The front end of a 400 W servo motor: it centres the motor in its housing and holds the front bearing and shaft seal. Datum: its face on the housing, z toward the wheel, in mm.
- Housing: pocket 61 square with R5 corners; bore 50, 3.3 deep, then bore 29 to z 7. Four M5 threads on a 70 circle at 45°. The bore alone must centre the motor.
- Motor body: end face at z −7, bore 55, 3.3 deep. Four M3 tie screws come from behind on a 62 circle, at 58° and every 90°, ending at z −2.5.
- Winding: 51 across, reaching z −6.8.
- Bearing 15 × 28 × 7 from z −6 to 1; seal 14 × 22 × 4 from z 2.5 to 6.5.
- Torque up to 2.4 N m; about 40 W of heat to carry into the housing.
- Both joints proof against spray and grease. 1,000 a year.

Heat and concentric seats decide this piece. I turn it from 6061 bar, then mill it square, drill and tap it. The mating surfaces stay free of paint.

The plate is 60 mm square and 7 thick, with R5 corners. It clears the pocket by 0.5 mm all round, so only the 49.98 mm pilot centres the motor. Behind the plate a 54.95 mm spigot, 3 long, enters the motor body. Pilot and spigot each carry a groove for a 1 mm O-ring.

Inside, from the motor's end, come a 51.8 mm room for the winding, the 28 mm bearing seat and, past a shoulder, the 22 mm seal seat. The seal sits partly in a 28 mm boss with a 3 mm wall, which fits the housing's 29 mm bore. The M3 tie screws find 4.5 mm of thread in the plate. The thinnest place is 0.85 mm, between the rear O-ring groove and the winding's room; it carries only the ring's squeeze.

The model, in CadQuery:

```python
"""Motor flange. Here z = 0 is the rear spigot's tip, 10 mm behind the face on the housing."""

import math
import cadquery as cq

POCKET_R = 5
POCKET_DEPTH = 28
SLIP = 0.05
PRESS = 0.02
SPIGOT_L = 3
GROOVE_W = 1.3
GROOVE_DEPTH = 0.75
GROOVE_LAND = 1.1
CLEAR = {2.5: 2.7, 3: 3.4, 4: 4.5, 5: 5.5}
FRAME = 60
PILOT_D, MOTOR_PCD, FLANGE_T, FLANGE_R = 50, 70, 7, POCKET_R  # the flange clears its pocket all round, and the pilot alone centres the motor
SEAL_BOSS_D, SEAL_BOSS_L = 28, 3.5
FLANGE_X = POCKET_DEPTH - FLANGE_T
LOBE_PCD = 62
TIE_ANGLE = 58
FRONT_SPIGOT_D = 55
TURN_ROOM_D = 51.8
FRONT_BEARING, FRONT_X = (15, 28, 7), 22  # ISO 15 size 6902
SHAFT_SEAL = (14, 22, 4)
FLANGE_BAR = 3.25 * 25.4
FLANGE_Z0, PILOT_END = FLANGE_X - SPIGOT_L, FLANGE_T + 2 * SPIGOT_L
FLANGE_L, FRONT_SEAT = PILOT_END + SEAL_BOSS_L, FRONT_X + FRONT_BEARING[2] - FLANGE_Z0
SHAFT_SEAL_X = FLANGE_Z0 + FLANGE_L - SHAFT_SEAL[2]
FLANGE_OUTSIDE = [(FRONT_SPIGOT_D - SLIP, SPIGOT_L, 0.4), (FLANGE_BAR, SPIGOT_L + FLANGE_T, 0), (PILOT_D - PRESS, PILOT_END, 0.4), (SEAL_BOSS_D, FLANGE_L, 0.4)]
FLANGE_INSIDE = [(TURN_ROOM_D, FRONT_X - FLANGE_Z0, 0), (FRONT_BEARING[1], FRONT_SEAT, 0.4), (24.5, FRONT_SEAT + 0.5, 0), (18, SHAFT_SEAL_X - FLANGE_Z0, 0), (SHAFT_SEAL[1], FLANGE_L, 0.4)]


def groove(seat_d, tip_z, way):
    """An O-ring groove (root diameter, z, width) behind the tip of a spigot that points toward way."""
    return seat_d - 2 * GROOVE_DEPTH, tip_z - way * (GROOVE_LAND + GROOVE_W / 2) - GROOVE_W / 2, GROOVE_W


FLANGE_GROOVES = [groove(FRONT_SPIGOT_D, 0, -1), groove(PILOT_D, PILOT_END, 1)]


def polar(radius, angle):
    return radius * math.cos(math.radians(angle)), radius * math.sin(math.radians(angle))


def around(pcd, first, count):
    return [polar(pcd / 2, first + k * 360 / count) for k in range(count)]


MOTOR_HOLES = around(MOTOR_PCD, 45, 4)
TIE_HOLES = around(LOBE_PCD, TIE_ANGLE, 4)


def flank(steps, way):
    """The (radius, z) corners of turned steps, with their chamfers; way is 1 outside and -1 in a bore."""
    corners, z0 = [], 0
    for k, (d, z1, edge) in enumerate(steps):
        first = last = edge
        if k > 0:
            first = min(first, max(way * (d - steps[k - 1][0]) / 2, 0))
        if k < len(steps) - 1:
            last = min(last, max(way * (d - steps[k + 1][0]) / 2, 0))
        corners += [(d / 2 - way * first, z0), (d / 2, z0 + first)] if first else [(d / 2, z0)]
        corners += [(d / 2, z1 - last), (d / 2 - way * last, z1)] if last else [(d / 2, z1)]
        z0 = z1
    return [p for p, before in zip(corners, [(-1, -1), *corners]) if math.dist(p, before) > 1e-6]


flange = (
    cq.Workplane("XZ")
    .polyline(flank(FLANGE_OUTSIDE, 1) + flank(FLANGE_INSIDE, -1)[::-1])
    .close()
    .revolve(360, (0, 0, 0), (0, 1, 0))
)
for root_d, z, width in FLANGE_GROOVES:
    ring = cq.Workplane("XY", origin=(0, 0, z)).circle(root_d / 2 + 2).circle(root_d / 2).extrude(width)
    flange = flange.cut(ring)

frame = (
    cq.Workplane("XY")
    .box(FRAME, FRAME, FLANGE_L, centered=(True, True, False))
    .edges("|Z")
    .fillet(FLANGE_R)
)
result = (
    flange.intersect(frame)
    .faces(">Z")
    .workplane(origin=(0, 0, 0))
    .pushPoints(MOTOR_HOLES)
    .hole(CLEAR[5])
    .pushPoints(TIE_HOLES)
    .hole(3)
)
```
